An idler gear in a robot's wrist turns on a drawn-cup needle bearing, 16 × 22 × 12, whose needles run straight on the part to be designed. Taking the gear pocket's floor as zero, the aluminium body has a blind 14 mm H7 bore 22 mm deep, the bearing lies at 3 to 15 mm between two thrust washers of 16.2 mm bore, and the aluminium cover, fitted last, starts at 18 mm with a blind 16 mm H7 bore 6 mm deep. The two neighbouring gears together push sideways with up to 1,430 N, the wrist runs warm and full of grease, the part may not turn or creep, and one goes into each of 1,500 robots a year.

Needles need a hard, round track, so the pin itself becomes the inner ring. It is turned from 100Cr6, hardened and ground.

The shank is 14.04 mm across. Aluminium grows faster than steel: at 60 K above room temperature the bore gains about 0.01 mm on the pin, and at least 0.015 mm of press is there to start with, as the shank is ground to u6. So it stays tight without a screw. The raceway is 15.99 mm and runs on into the cover's bore, which supports the far end.

The pin bottoms in the body. Its step then stands 0.5 mm above the pocket's floor, and its end stops 0.5 mm short of the cover's bore floor, so the cover closes on its own face. Even as a cantilever, 1,430 N at 9 mm gives about 48 N/mm² at the shank.

A 5 mm hole runs right through and lets the air out of the blind bore during pressing. Shank and raceway are ground in one holding.

CAD program (FreeCAD, mm):

```python
"""Idler pin. z = 0 is the shank's end, 22 mm below the pocket's floor; z points to the cover."""

import FreeCAD as App
import Part
from FreeCAD import Vector

LEAD = 0.5                                      # lead-in chamfers
K5 = 0.01
U6 = 0.04
IDLER_SEAT, IDLER_COVER_SEAT = (14, 22), (16, 6)
IDLER_PIN = [(IDLER_SEAT[0] + U6, IDLER_SEAT[1] + 0.5), (IDLER_COVER_SEAT[0] - K5, 45.5)]
IDLER_VENT = 5

(shank_d, shoulder), (head_d, end) = IDLER_PIN
shank_r, head_r = shank_d / 2, head_d / 2

profile = [
    (0, 0),
    (shank_r - LEAD, 0),
    (shank_r, LEAD),
    (shank_r, shoulder),
    (head_r - LEAD, shoulder),
    (head_r, shoulder + LEAD),
    (head_r, end - LEAD),
    (head_r - LEAD, end),
    (0, end),
]
points = [Vector(r, 0, z) for r, z in profile]
half = Part.Face(Part.makePolygon(points + points[:1]))
pin = half.revolve(Vector(0, 0, 0), Vector(0, 0, 1), 360)

vent = Part.makeCylinder(IDLER_VENT / 2, end + 2, Vector(0, 0, -1))

result = pin.cut(vent)
Part.show(result)
```
